A hub motor's fixed axle is clamped from below against a sprung carrier, and this part is the lower half of the clamp. Datum is the axle's centre. The axle is 16 mm in diameter with a flat on top, 6.5 mm above centre, which bears on the carrier. The carrier is 44 mm long across the axle and 28 mm wide along it, with four M6 threads on a 30 x 16 pattern, 30 across the axle. The motor's peak torque is 5 N m and must not turn the axle. The wheel sits 40 mm to one side, and in a tip the robot's whole 245 N can rest on it. The place is low, dusty and dry. Each robot has two driven wheels, so 2,000 are needed a year.

The flat stops the axle from turning only while it is pressed home. It is 9.3 mm wide, so 5 N m pries at its edge with 5,000 / 4.66 = 1,070 N. The tilted wheel adds roughly 500 N. The cap has to hold about 1.6 kN, or 400 N per M6 screw.

It is a 44 x 28 x 21 mm block of 6061, milled, with a U-shaped saddle of 8 mm radius. Its top ends 5.5 mm above the axle's centre, 1 mm short of the carrier. That gap makes sure the screws squeeze the axle and not the two blocks.

Under the saddle 7.5 mm remain. Because of the gap, the cap carries all the pull that the screws are tightened to, not just the 1.6 kN it has to hold. At 1.5 N m each M6 pulls with about 1,500 / (0.2 x 6) = 1,250 N, so the four give 5 kN, three times the need. Over the 30 mm between screws, 5 kN bends the cap with 37.5 N m, and 37,500 / 262 mm³ gives 143 MPa, about half the 276 MPa yield of 6061-T6. The 10 N m usual for an M6 would give 33 kN and some 950 MPa, and ruin the cap. So the screws must be tightened to 1.5 N m with a torque wrench, and secured with threadlocker. The four 6.6 mm holes leave 3.7 mm to the saddle and to the ends, and 2.7 mm to the side faces. The saddle and outline are cut in one set-up.

CAD program (build123d, mm):

```python
"""Axle cap."""

from build123d import *

SIDES = (-1, 1)


def grid(a, b, at=(0, 0)):
    """The four corners of a pattern a by b."""
    return [(at[0] + i * a / 2, at[1] + j * b / 2) for i in SIDES for j in SIDES]


CLEAR = {2: 2.4, 3: 3.4, 4: 4.5, 5: 5.5, 6: 6.6}  # ISO 273, medium
AXLE_D = 16
AXLE_FLAT = 6.5
CARRIER_W = 28
CLAMP_L = 44
CLAMP_SCREWS = grid(30, 16)
CAP_H = 21
CAP_GAP = 1


def cap_outline():
    top = AXLE_FLAT - CAP_GAP
    with BuildSketch() as s:
        with Locations((0, top - CAP_H / 2)):
            Rectangle(CLAMP_L, CAP_H)
        with Locations((0, AXLE_D / 2)):
            SlotCenterToCenter(AXLE_D, AXLE_D, rotation=90, mode=Mode.SUBTRACT)
    return s.sketch


with BuildPart() as p:
    extrude(Plane.XZ * cap_outline(), amount=CARRIER_W / 2, both=True)
    with Locations(CLAMP_SCREWS):
        Hole(CLEAR[6] / 2)

result = p.part
```
